Worm gearboxes turn two large toothed rings on a glass manipulator, two gearboxes to each ring. Design one pinion for all four. The rings have module 3, 20° teeth: one has 166 teeth at a centre distance of 274.5 mm, the other 155 at 258 mm. Measured from the gearbox's face, the first ring's teeth lie from 32 to 70 mm and the second's from 38 to 60. The gearbox shaft is 25 mm in diameter, has an 8 × 7 key and ends at 58 mm. A mounting plate up to 12 mm thick, with a 33 mm hole, lies on the face. Each pinion transmits 108 N m, and 162 at the current limit, at a few turns a minute, outdoors behind a guard. The yearly need is 48.

Both centre distances give the same answer: 2 × 274.5 / 3 − 166 = 17 teeth, and 2 × 258 / 3 − 155 = 17. One pinion therefore serves both rings.

At the current limit the tooth force is 162 N m / 25.5 mm = 6.4 kN. The narrower mesh is 20 mm wide, which puts about 350 MPa at the tooth root. That calls for 42CrMo4 with hardened teeth. The blank is turned, the teeth are hobbed, the keyway is broached, and the finished piece is blackened.

The teeth are 26 mm wide and begin at 32 mm from the gearbox. A hub of 42 mm diameter and 18 mm length fills the space below them and stays 2 mm clear of the thickest plate. It carries an M6 set screw, away from the teeth, that holds the pinion along the shaft. Over the keyway about 5.5 mm of metal is left to the tooth root.

CAD program (build123d, mm):

```python
"""Pinion. z = 0 is the end of the hub, 14 mm from the gearbox's face; z points away from the gearbox."""

import math
from functools import cache
from build123d import *

MODULE = 3
PINION_TEETH = 17
BACKLASH = 0.25
PINION_W = 26
PINION_HUB = (42, 18)
SHAFT_D, KEY_W, KEY_TOP = 25, 8, 15.8  # DIN 6885 key 8 x 7
ON_TOP = (Align.CENTER, Align.CENTER, Align.MIN)
BELOW = (Align.CENTER, Align.CENTER, Align.MAX)
ONE = [(0, 0)]


def polar(radius, angle):
    return radius * math.cos(math.radians(angle)), radius * math.sin(math.radians(angle))


def holes(points, d, plane=Plane.XY):
    with Locations(plane), Locations(*points):
        Cylinder(d / 2, 2000, mode=Mode.SUBTRACT)


def bores(points, d, depth, plane=Plane.XY):
    """Blind holes, against the plane's normal."""
    with Locations(plane), Locations(*points):
        Cylinder(d / 2, depth, align=BELOW, mode=Mode.SUBTRACT)


def rounds(points, d, height, plane=Plane.XY):
    with Locations(plane), Locations(*points):
        Cylinder(d / 2, height, align=ON_TOP)


def gear_section(teeth):
    """Involute teeth of 20 degrees, the first on +x."""
    pitch, pressure = MODULE * teeth / 2, math.radians(20)
    base, root, tip = pitch * math.cos(pressure), pitch - 1.25 * MODULE, pitch + MODULE
    involute = lambda a: math.tan(a) - a
    half = lambda r: math.degrees((math.pi * MODULE - BACKLASH) / 4 / pitch + involute(pressure) - involute(math.acos(min(base / r, 1))))
    radii = [root, pitch, tip] if base < root else [base, (base + pitch) / 2, pitch, (pitch + tip) / 2, tip]
    edges, step = [], 360 / teeth
    for k in range(teeth):
        at = lambda r, side: Vector(*polar(r, k * step + side * half(r)))
        for side in (-1, 1):
            edges += [Edge.make_three_point_arc(*(at(r, side) for r in radii[i:i + 3])) for i in range(0, len(radii) - 1, 2)]
            if base > root:
                edges.append(Edge.make_line(at(root, side), at(base, side)))
        edges += [Edge.make_line(at(tip, -1), at(tip, 1)), Edge.make_line(at(root, 1), polar(root, (k + 1) * step - half(root)))]
    return Face(Wire(edges))


@cache
def make_pinion():
    hub_d, hub_h = PINION_HUB
    with BuildPart() as pinion:
        rounds(ONE, hub_d, hub_h)
        extrude(Pos(0, 0, hub_h) * gear_section(PINION_TEETH), PINION_W, (0, 0, 1))
        holes(ONE, SHAFT_D)
        Box(KEY_TOP, KEY_W, hub_h + PINION_W, align=(Align.MIN, Align.CENTER, Align.MIN), mode=Mode.SUBTRACT)
        bores([(0, hub_h / 2)], 6, hub_d / 2, Plane.XZ.offset(hub_d / 2))
    return pinion.part


result = make_pinion()
```
